Two pins, 137 mm apart, locate a robot's tool plate each time it is picked up. One enters a round bushing that fixes position. Yours takes the second pin and must fix only the rotation.

The pin is 15.99 mm across from 1.5 to 9 mm below the tool plate's face. It loads your bushing with up to 7.3 kN, square to the line between the pins. Along that line it must be free: the tool may be 40 K hotter than the robot's half, both are aluminium, and hole positions add up to 0.05 mm of error.

The bushing goes into a 21 H6 hole, 14.2 mm deep, with its top 0.2 mm under the face. The fitter has to see and hold its direction while pressing. Coolant mist, damp storage, thousands of pick-ups. We need 600 a year.

Heat moves the pin by 137 × 23e-6 × 40 = 0.13 mm, and the holes add 0.05 mm. The bore is therefore a slot, 0.4 mm longer than it is wide, which gives 0.2 mm each way.

Across the slot the fit has to be close. The bore is ground to 16.02 mm, because it closes by up to 0.02 mm when the bushing is pressed in. The outside is 21.035 mm, tight in its hole. Over the 7.5 mm where the pin has its full size, it presses with 7,300 / 7.5 = 973 N on each millimetre. The slot's side is flat where they touch, so the contact is a narrow line. By Hertz's formula, with 110,000 MPa for steel on steel and a pin radius of 8 mm, the pressure peaks at √(973 × 110,000 / (π × 8)) = 2,060 MPa at most, and the shear just under the surface at 0.3 × 2,060 = 620 MPa. Stainless 420 hardened to 50 HRC yields in shear at about 700 MPa, so it carries this with little to spare, and it does not rust in storage.

A notch 3.2 mm wide and 1 mm deep runs across the top, so that the press tool can hold the slot in line with the pins. The blank is turned and notched, then hardened; the outside is then ground to size, and the bore is jig-ground from both ends of the slot. Chamfers of 0.5 mm lead the pin in and ease the pressing.

The part in build123d (millimetres):

```python
"""Slotted bushing. Sets only the turn of the tool plate; its x lies along the line of the pins, and z = 0 is its lower end, 14.2 mm below the tool plate's face."""

from build123d import *

BREAK = 0.5
PIN_D = 16
BUSH_D = 21
BUSH_L = 14
BUSH_PRESS, BUSH_CLOSES = 0.035, 0.02  # in an H6 hole; its bore is ground over, and closes as it is pressed in
BUSH_FLOAT = 0.4  # the bore is this much longer along the line of the pins, for errors of pitch and for heat
CLOCK_W, CLOCK_DEEP = 3.2, 1  # the press tool clocks the bushing by a notch across its top


def section(points, rounded=()):
    """Half a section to revolve about z, from (r, z) points; rounded lists (point, radius)."""
    with BuildSketch() as half:
        with BuildLine():
            Polyline(*points, close=True)
        make_face()
        for point, radius in rounded:
            fillet(half.vertices().sort_by_distance(point)[0], radius)
    return Plane.XZ * half.sketch


def tube(d, bore, z0, z1, outer=0.0, inner=0.0):
    """The section of a ring with chamfered edges."""
    r, b = d / 2, bore / 2
    points = [(b + inner, z0), (r - outer, z0), (r, z0 + outer), (r, z1 - outer),
              (r - outer, z1), (b + inner, z1), (b, z1 - inner), (b, z0 + inner)]
    return section(list(dict.fromkeys(points)))


BUSH_FIT, BUSH_BORE = BUSH_D + BUSH_PRESS, PIN_D + BUSH_CLOSES


def make_alignment_bushing():
    with BuildPart() as bushing:
        revolve(tube(BUSH_FIT, BUSH_BORE, 0, BUSH_L, BREAK, BREAK), Axis.Z)
    return bushing.part


with BuildPart() as bushing:
    add(make_alignment_bushing())
    with BuildSketch():
        SlotCenterToCenter(BUSH_FLOAT, BUSH_BORE)
    extrude(amount=BUSH_L, mode=Mode.SUBTRACT)
    with Locations((0, 0, BUSH_L)):
        Box(2 * BUSH_D, CLOCK_W, 2 * CLOCK_DEEP, mode=Mode.SUBTRACT)

result = bushing.part
```
